This plate closes the front of a servo drive, carries its motor and bolts it to the machine. It also passes much of 20 W of heat across. Volume: 3,000 a year.

Outline: 42 wide, 50 high, upright to 38, leaning in 35 degrees above. The shaft is at height 30.4.

Machine side: a 16 pilot hole, 2 deep, and six M3 screws on a 22 circle at 0, 60, 120 degrees and so on, reaching 3.5 in.

Motor side: a flange 32 across with a 15.97 pilot, 1.5 high. Three countersunk M3 screws hold it, on the same circle at 90, 210 and 330 degrees. Water must not pass the machine's screw holes.

The 5 mm shaft carries a V-ring 3 wide and 9.4 across. Cover screws, M3 countersunk: ±10.8/46.3 and ±14.5/4.2. A board's edge, at height 8.4 to 10 and 0.7 behind the plate, gets pushed forwards in assembly. The belt pulls 50 N, 5 mm out.

Pilot and motor seat must share one axis and the mounting face must be flat, so the plate is milled from 6061, which also conducts the heat well. Pilot and mounting face are cut in one set-up.

The plate is 4 thick, enough for the 3.5 of screw. The front pilot is 15.97 across and 1.5 high, which fits the machine's hole. Behind it, a 16.0 seat 1.6 deep takes the motor's pilot without touching bottom.

The six threads go right through, so a groove 1.5 wide and 0.75 deep, on a 28.1 circle, holds a 1 mm O-ring against the flange and surrounds every hole on the 22 circle. Alone, that would keep water out of the housing, but not out of the motor: inside the ring, a bare metal joint only 1.2 wide would part the threads from the motor's seat, which leads to the bearing behind the V-ring. So the joint gets a thin film of silicone sealant, from the seat's edge at 16.6 across out to the groove at 26.6, just before the motor is screwed on. It is a neutral-cure grade, which doesn't attack the metal. The screws are tightened while it is wet, so that the faces still meet; what they squeeze out has room in the groove, in the seat's chamfer and in the last 0.5 of the threads, which the machine's screws don't reach. The V-ring sits in an 11 mm recess, and its lip runs on the 0.9 web left round the shaft hole.

All seven screw heads lie 0.1 below the mounting face, so the plate seats on metal. A stud 0.6 high on the back stops the board after 0.1 of travel.

CAD program (FreeCAD, mm):

```python
"""Front plate, drawn lying on its motor side: x runs across from the middle, y up from the foot, z from the back face to the machine.

Names in _Z are heights, so they stand in y here; names in _X are places along the shaft, from the drive's rear end.
"""

import math
import FreeCAD as App
import Part
from FreeCAD import Vector

WIDTH, HEIGHT, LENGTH = 42, 50, 75
SHOULDER_Z, LEAN = 38, 35  # above this height the sides lean in by this angle
FOOT_R, SHOULDER_R, CROWN_R = 2, 6, 4
AXIS_Z = 30.4
FRONT_T = 4
EDGE = 0.3
FRONT_X = LENGTH - FRONT_T
CROWN_SCREW, FOOT_SCREW = (10.8, 46.3), (14.5, 4.2)
COVER_SCREWS = [(side * y, z) for y, z in (CROWN_SCREW, FOOT_SCREW) for side in (-1, 1)]
M3 = 3
M3_CLEAR = 3.4
HEAD_CONE_D = 6.3
SINK_D = 6
FRONT_HEAD = -0.1
PILOT_D, PILOT_H, PILOT_PLAY = 16, 1.5, 0.03
BOLT_CIRCLE = 22
PILOT_SEAT_DEPTH, SHAFT_HOLE_D = 1.6, 6
SEAL_ROOM_D, SEAL_W = 11, 3
MOTOR_SCREW_TURN = 90
FLANGE_GROOVE_D = 28.1  # from here in to the seat, a film of silicone sealant shuts the joint round the threads
FLANGE_GROOVE_W = 1.5
FLANGE_GROOVE_DEPTH = 0.75
BOARD_STOP_D, BOARD_STOP_H = 3.6, 0.6  # takes the push on the board's edge in assembly
SEAL_X = LENGTH + PILOT_H - SEAL_W
BOARD_T = 1.6
POWER_Z = 8.4


def polar(radius, angle, y=0, z=0):
    return y + radius * math.cos(math.radians(angle)), z + radius * math.sin(math.radians(angle))


def near(shape, y, z):
    """The upright edges of the plate that stand at this point and at its mirror image."""
    places = [Vector(side * y, z, FRONT_T / 2) for side in (-1, 1)]
    return [e for e in shape.Edges if any(e.CenterOfMass.distanceToPoint(p) < 0.01 for p in places)]


def top_edges(shape, height):
    return [e for e in shape.Edges if abs(e.CenterOfMass.z - height) < 0.001]


def envelope():
    """The plate's outline, as thick as the plate."""
    crown = WIDTH / 2 - (HEIGHT - SHOULDER_Z) * math.tan(math.radians(LEAN))
    half = [(WIDTH / 2, 0), (WIDTH / 2, SHOULDER_Z), (crown, HEIGHT)]
    points = [Vector(y, z, 0) for y, z in half + [(-y, z) for y, z in reversed(half)]]
    body = Part.Face(Part.makePolygon(points + points[:1])).extrude(Vector(0, 0, FRONT_T))
    for corner, radius in zip(half, (FOOT_R, SHOULDER_R, CROWN_R)):
        body = body.makeFillet(radius, near(body, *corner))
    return body


def sink(depth, head):
    """An M3 clearance hole from its mouth down, countersunk for a head that stands so high."""
    cone_top = head + (SINK_D - HEAD_CONE_D) / 2
    cone_end = head + (M3_CLEAR - HEAD_CONE_D) / 2
    mouth = Part.makeCylinder(SINK_D / 2, 1 - cone_top, Vector(0, 0, cone_top))
    cone = Part.makeCone(M3_CLEAR / 2, SINK_D / 2, cone_top - cone_end, Vector(0, 0, cone_end))
    shank = Part.makeCylinder(M3_CLEAR / 2, cone_end + depth, Vector(0, 0, -depth))
    return mouth.fuse(cone).fuse(shank).removeSplitter()


BOARD_STOP = (0, POWER_Z + BOARD_T / 2)
MOUNTING_HOLES = [polar(BOLT_CIRCLE / 2, 60 * k, 0, AXIS_Z) for k in range(6)]
MOTOR_SCREWS = [polar(BOLT_CIRCLE / 2, MOTOR_SCREW_TURN + 120 * k, 0, AXIS_Z) for k in range(3)]

top, web, hole = FRONT_T + PILOT_H, SEAL_X - FRONT_X, sink(FRONT_T, FRONT_HEAD)
pilot, seat = (PILOT_D - PILOT_PLAY) / 2, PILOT_D / 2
middle = [
    Part.makeCone(seat + EDGE, seat, EDGE, Vector(0, AXIS_Z, 0)),
    Part.makeCylinder(seat, PILOT_SEAT_DEPTH, Vector(0, AXIS_Z, 0)),
    Part.makeCylinder(SHAFT_HOLE_D / 2, top, Vector(0, AXIS_Z, 0)),
    Part.makeCylinder(SEAL_ROOM_D / 2, top - web, Vector(0, AXIS_Z, web)),
    Part.makeCone(SEAL_ROOM_D / 2, SEAL_ROOM_D / 2 + EDGE, EDGE, Vector(0, AXIS_Z, top - EDGE)),
]

plate = envelope()
plate = plate.makeChamfer(EDGE, top_edges(plate, FRONT_T))
boss = Part.makeCylinder(pilot, PILOT_H, Vector(0, AXIS_Z, FRONT_T))
boss = boss.makeChamfer(EDGE, top_edges(boss, top))
plate = plate.fuse(boss).removeSplitter()
for tool in middle:
    plate = plate.cut(tool)

groove = Part.makeCylinder((FLANGE_GROOVE_D + FLANGE_GROOVE_W) / 2, FLANGE_GROOVE_DEPTH, Vector(0, AXIS_Z, 0))
groove = groove.cut(Part.makeCylinder((FLANGE_GROOVE_D - FLANGE_GROOVE_W) / 2, FLANGE_GROOVE_DEPTH, Vector(0, AXIS_Z, 0)))
plate = plate.cut(groove)

plate = plate.fuse(Part.makeCylinder(BOARD_STOP_D / 2, BOARD_STOP_H, Vector(*BOARD_STOP, -BOARD_STOP_H)))
for y, z in MOUNTING_HOLES:
    plate = plate.cut(Part.makeCylinder(M3 / 2, FRONT_T, Vector(y, z, 0)))
for y, z in COVER_SCREWS + MOTOR_SCREWS:
    plate = plate.cut(hole.translated(Vector(y, z, FRONT_T)))

result = plate.removeSplitter()
Part.show(result)
```
